- Dry cover over the motor of a linear actuator inside a manipulator arm, at 300 m (30 bar).
- Datum: the face where it meets the motor's mount. The mount's spigot is 52.9 mm in diameter and reaches 8 mm in, with a 2 mm O-ring. Four M5 screws come through it, at ±24 mm in both directions, and pull with up to 2.1 kN each when the actuator pushes.
- The motor, 52 mm in diameter, ends 62 mm in; its last 5 mm are 44 mm across. A 10 × 10 mm plug socket stands 3.5 mm further.
- A cable socket with an M10 × 1 stud, 9 mm long, and a 16 mm hexagon enters from the side near the closed end. Its inner lead needs spare length.
- The actuator swings between two cheeks 60 mm apart.
- Eight a year.

With 60 mm between the cheeks and a 52 mm motor, little is left for wall and screws. The can is bored from solid 6061-T6, so its closed end needs no joint, and anodised.

The barrel is 58 mm outside and 53 mm inside. Its 2.5 mm wall carries 30 bar with 2 × 3 × 29² / (29² − 26.5²) = 36 MPa. A round flange wouldn't pass the cheeks, so the 12 mm flange is turned to 79 mm and milled to 59 mm square. The four M5 threads sit in its corners; 2.1 kN on each makes about 15 MPa of shear.

Round the motor's narrow back the bore steps down to 46 mm, and behind it to a 32 mm pocket, where the spare lead coils. The M10 × 1 thread opens into that pocket from a milled flat, which gives the socket's seal a plane seat. The end wall is 8 mm thick, and 3 mm under that thread.

The part in build123d (millimetres):

```python
"""Short can. z = 0 is the outside of its closed end; the face on the motor's mount, the brief's datum, is z = 81."""

from build123d import *

SHORT_SHUT = 259
SHORT_CAN_R, SHORT_BORE, SHORT_CAN_FLAT, SHORT_PORT_Z, SHORT_POCKET_R = 29, 26.5, 27, 8, 16
SQUARE_HALF = 29.5
SQUARE_R = 39.5
SQUARE_SCREW = 24
JOINT_MOTOR_L = 54
JOINT_MOTOR_FACE = 73
SHORT_CAN_TO = 81
DOWN = (Align.CENTER, Align.CENTER, Align.MAX)
PITCH = {3: 0.5, 4: 0.7, 5: 0.8, 6: 1, 8: 1.25, 10: 1.5, 12: 1.75}
RAMPS = {2: (0.65, 1.8), 3.5: (0.9, 2.8)}  # a seal bore's lead-in by the ring's cord: wider than the ring stands, and so long


def facing(point, way):
    """A place whose z points along way."""
    return Plane(point, z_dir=way).location


def outline(*corners):
    """A closed outline. A corner's third number rounds it, or chamfers it if negative."""
    with BuildSketch() as sketch:
        with BuildLine():
            Polyline(*[c[:2] for c in corners], close=True)
        make_face()
        for x, y, size in (c for c in corners if len(c) == 3):
            corner = sketch.vertices().sort_by_distance((x, y, 0))[0]
            fillet(corner, size) if size > 0 else chamfer(corner, -size)
    return sketch.sketch


def seal_ramp(bore, z, way, cord=2):
    """Corners of a seal bore's lead-in, from its mouth at z inward."""
    wide, long = RAMPS[cord]
    return [(bore + wide, z), (bore, z + way * long)]


def drilled(d, depth):
    Cylinder(d / 2, depth, align=DOWN, mode=Mode.SUBTRACT)


def tapped(d, depth, pitch=None, pilot=None):
    """A thread down from the current places, and its tapping drill beyond."""
    pitch = pitch or PITCH[d]
    drilled(d, depth)
    drilled(round((d - pitch) * 20) / 20, pilot or depth + 3 * pitch)


SQUARE_SCREWS = [(x * SQUARE_SCREW, y * SQUARE_SCREW) for x in (-1, 1) for y in (-1, 1)]
JOINT_MOTOR_BACK = JOINT_MOTOR_FACE - JOINT_MOTOR_L
SQUARE_T = 12


def short_can_section():
    return outline((0, 0), (SHORT_CAN_R, 0, -1), (SHORT_CAN_R, SHORT_CAN_TO - SQUARE_T), (SQUARE_R, SHORT_CAN_TO - SQUARE_T), (SQUARE_R, SHORT_CAN_TO), *seal_ramp(SHORT_BORE, SHORT_CAN_TO, -1),
                   (SHORT_BORE, JOINT_MOTOR_BACK + 4), (23, JOINT_MOTOR_BACK + 4), (23, JOINT_MOTOR_BACK - 1), (SHORT_POCKET_R, JOINT_MOTOR_BACK - 1), (SHORT_POCKET_R, SHORT_PORT_Z), (0, SHORT_PORT_Z))


with BuildPart() as can:
    revolve(Plane.XZ * short_can_section(), Axis.Z)
    Box(2 * SQUARE_HALF, 2 * SQUARE_HALF, 2 * SHORT_SHUT, mode=Mode.INTERSECT)
    with Locations((SHORT_CAN_R, 0, SHORT_PORT_Z)):
        Box(2 * (SHORT_CAN_R - SHORT_CAN_FLAT), 2 * SHORT_CAN_R, 22, mode=Mode.SUBTRACT)  # seat of the socket
    with Locations(facing((SHORT_CAN_FLAT, 0, SHORT_PORT_Z), (1, 0, 0))):
        tapped(10, 10, 1, SHORT_CAN_FLAT - SHORT_POCKET_R + 3)
    with Locations(*[(x, y, SHORT_CAN_TO) for x, y in SQUARE_SCREWS]):
        drilled(5, SQUARE_T)

result = can.part
```
